Wire is needle wound round the twelve teeth of a motor stator. This ring insulates one end of the stack and shapes the coil ends. Datum: stack end, z = 0, z outward, one tooth centred on x; mm.

- Teeth: every 30°, 10 wide, from radius 43.8 to the yoke at 54; shoes 18.8 wide inside them; slot floors at radius 54.7
- Locating holes: 2 across at radius 55.15, on ±x and ±y
- Slot paper: 0.25 thick, stands 3 out of the stack beside each tooth; wire must not crush its edge
- Coils: 0.85 wire between radii 44 and 54, building up 5.4 at the inside and 7.7 at the outside
- Rotor: 82.5 across, passes through
- Housing: leaves 113 across and 16 high
- Coils reach about 110 °C; class F
- 20,000 a year

Heat, varnish and wire tension on thin walls lead to PPS with 40% glass, moulded as one ring.

Over each tooth runs a bridge 9.9 mm wide, which fits between the upstanding papers. It rises 4.5 mm: 3 mm to pass the paper, then a 1.5 mm corner radius, so the wire turns above the paper's edge.

Walls at both ends of the bridge hold the coil. The inner cheeks are 10.5 mm high, since the coil there reaches 4.5 + 5.4 = 9.9 mm. The outer rim is 13.5 mm high, against 12.2 mm.

The bridges are hollowed from the stack side to walls of about 1.5 mm, because solid ones would sink. The bore is narrowest, 84 mm, at z 3, where the mould parts; the rotor has 0.75 mm all round. Four 1.8 mm pegs, 4 mm long, locate the ring.

The model, in FreeCAD:

```python
"""Front bobbin half."""

import math

import FreeCAD as App
import Part
from FreeCAD import Vector

DRAFT = 1.5
EDGE = 0.3
SLOTS = 12
SLOT_ANGLE = 360 / SLOTS
TOOTH_W = 10
TOOTH_NECK = 43.8
YOKE_AT = 54
SLOT_FLOOR = 54.7
PAPER_T = 0.25  # aramid slot liners and phase separators
CUFF = 3  # they stand this far out of the stack, and lap each other as far: the creepage to the iron
BOBBIN_D = 112.6
BOBBIN_BORE = 84
BOBBIN_WALL = 1.5
BOBBIN_PLAY = 0.05
BOBBIN_DRAFT = 0.5
BRIDGE_R = 1.5
BRIDGE_H = CUFF + BRIDGE_R
CHEEK_W = 18.4
CHEEK_H = 10.5
RIM_H = 13.5
PEG = (1.8, 55.15, 4)  # size, radius, length

Z = Vector(0, 0, 1)


def lean(depth, angle=DRAFT):
    return depth * math.tan(math.radians(angle))


def rounded_rectangle(x0, x1, y0, y1, z, r):
    corners = [(x1 - r, y1 - r), (x0 + r, y1 - r), (x0 + r, y0 + r), (x1 - r, y0 + r)]
    arcs = [Part.makeCircle(r, Vector(x, y, z), Z, 90 * i, 90 * i + 90) for i, (x, y) in enumerate(corners)]
    edges = []
    for arc, following in zip(arcs, arcs[1:] + arcs[:1]):
        edges += [arc, Part.makeLine(arc.Vertexes[-1].Point, following.Vertexes[0].Point)]
    return Part.Wire(edges)


def cast_block(x0, x1, y0, y1, z0, z1, corner=1, edge=0.5, angle=DRAFT):
    """A rounded block that narrows from z0 to z1."""
    d = lean(z1 - z0, angle)
    base = rounded_rectangle(x0, x1, y0, y1, z0, corner)
    top = rounded_rectangle(x0 + d, x1 - d, y0 + d, y1 - d, z1, corner - d)
    block = Part.makeLoft([base, top], True, True)
    if edge:
        block = block.makeFillet(edge, [e for e in block.Edges if e.CenterOfMass.z > z1 - 1e-4])
    return block


def cast_pin(d, z0, z1, angle):
    """A boss or core pin, d across at z0, that narrows toward z1."""
    height = abs(z1 - z0)
    return Part.makeCone(d / 2, d / 2 - lean(height, angle), height, Vector(0, 0, z0), Vector(0, 0, z1 - z0))


def around(shape, count):
    return [shape.rotated(Vector(0, 0, 0), Z, k * 360 / count) for k in range(count)]


HALF_SLOT = math.radians(SLOT_ANGLE / 2)


def floor_corner(inset=0):
    """Where the yoke behind a tooth meets the slot's floor."""
    return YOKE_AT - inset, (SLOT_FLOOR - inset - (YOKE_AT - inset) * math.cos(HALF_SLOT)) / math.sin(HALF_SLOT)


def bobbin_bore():
    """Narrowest at the height of the cuffs, where the mould parts."""
    return cast_pin(BOBBIN_BORE + 2 * lean(CUFF + 1), -1, CUFF, DRAFT)


def bridge_hollow():
    half = TOOTH_W / 2 - BOBBIN_WALL
    return cast_block(TOOTH_NECK, YOKE_AT, -half, half, -1, BRIDGE_H - BOBBIN_WALL, 0.8, 0.5, 1)


def room(z):
    """The outline inside the rim at height z, wider toward the top."""
    x, y = floor_corner(-BOBBIN_PLAY - lean(z, BOBBIN_DRAFT))
    points = []
    for k in range(SLOTS):
        turn = App.Rotation(Z, k * SLOT_ANGLE)
        points += [turn.multVec(Vector(x, side * y, z)) for side in (-1, 1)]
    return Part.makePolygon(points + points[:1])


def bobbin_ring():
    """Stands on an end of the stack at z = 0, inside the liners' cuffs: a rim on the yoke, and a bridge with a cheek on each tooth."""
    cheek, half = TOOTH_NECK - PAPER_T - BOBBIN_PLAY, TOOTH_W / 2 - BOBBIN_PLAY
    top = half - lean(BRIDGE_H, BOBBIN_DRAFT)
    ring = cast_pin(BOBBIN_D, 0, RIM_H, BOBBIN_DRAFT)
    ring = ring.cut(Part.makeLoft([room(-1), room(RIM_H + 1)], True, True))

    tooth = cast_block(BOBBIN_BORE / 2 - 3, cheek, -CHEEK_W / 2, CHEEK_W / 2, 0, CHEEK_H, 0.5, 0, BOBBIN_DRAFT)
    profile = [(-half, 0), (half, 0), (top, BRIDGE_H), (-top, BRIDGE_H), (-half, 0)]
    bridge = Part.Face(Part.makePolygon([Vector(cheek - 0.5, y, z) for y, z in profile]))
    bridge = bridge.extrude(Vector(YOKE_AT - cheek + 1, 0, 0))
    bridge = bridge.makeFillet(BRIDGE_R, [
        e for e in bridge.Edges
        if e.BoundBox.XLength > 1 and e.CenterOfMass.z > BRIDGE_H - 1e-4
    ])
    tooth = tooth.fuse(bridge).removeSplitter()

    ring = ring.multiFuse(around(tooth, SLOTS)).removeSplitter()
    ring = ring.cut(around(bridge_hollow(), SLOTS))
    ring = ring.cut(bobbin_bore())
    ring = ring.cut(cast_pin(BOBBIN_BORE + 2 * lean(RIM_H - CUFF, BOBBIN_DRAFT), RIM_H, CUFF, BOBBIN_DRAFT))
    ring = ring.multiFuse(around(peg().translated(Vector(PEG[1], 0, 0)), 4))
    return ring.removeSplitter()


def peg():
    r, tip = PEG[0] / 2, PEG[0] / 2 - lean(PEG[2], BOBBIN_DRAFT)
    shank = Part.makeCone(r, tip, PEG[2] - 1, Vector(0, 0, 0), -Z)
    end = Part.makeCone(tip, tip - EDGE, 1, Vector(0, 0, 1 - PEG[2]), -Z)
    return shank.fuse(end).removeSplitter()


result = bobbin_ring()
Part.show(result)
```
